- A rotary indexing table has an oil space between its fixed base plate and the dial turning above. This part is the inner wall of that space: no oil may reach the table's open centre.
- **Base plate (datum: its top face):** a circular groove, Ø805.4 to Ø810.6 and 2.5 mm deep, holds the part's lower edge.
- **Dial:** its underside turns 40 mm above the datum and must not touch the part.
- **Felt:** a strip 3 mm thick is wound round the outside at Ø810 and rises into a groove in the dial. A 12 mm band clamps it, from 24.4 to 36.4 mm above the datum, and needs firm backing over that height.
- **Load:** the band's squeeze and the felt's drag; splashed gear oil without pressure.
- **Quantity:** 60 a year.

What is needed is a thin, closed wall over 800 mm across. Turned from plate, nearly all of the steel would become chips. So I roll it from a strip of DC01, 2 mm thick and 41 mm high, and weld the seam, as an open joint would let oil through.

The hoop is Ø806 inside and Ø810 outside. In the plate's groove it has 0.3 mm on each side. That forgives a rolled ring's small errors, and the gap is filled with sealant.

Its lower edge stands 2.5 mm deep, so the upper one ends 38.5 mm above the plate. This leaves 1.5 mm to the turning dial, which the felt bridges. It also puts the edge 2.1 mm above the clamping band, so the felt is backed by steel over the band's whole width.

The ring is oiled against rust.

CAD program (FreeCAD, mm):

```python
"""Seal ring. Its lower edge lies on z = 0, which is 2.5 mm below the base plate's top face."""

import FreeCAD as App
import Part
from FreeCAD import Vector

SEAL_RING_R, SEAL_RING_H = 403, 41
SEAL_RING_T = 2
FELT_R = SEAL_RING_R + SEAL_RING_T

ring = Part.makeCylinder(FELT_R, SEAL_RING_H).cut(
    Part.makeCylinder(SEAL_RING_R, SEAL_RING_H + 2, Vector(0, 0, -1))
)

result = ring
Part.show(result)
```
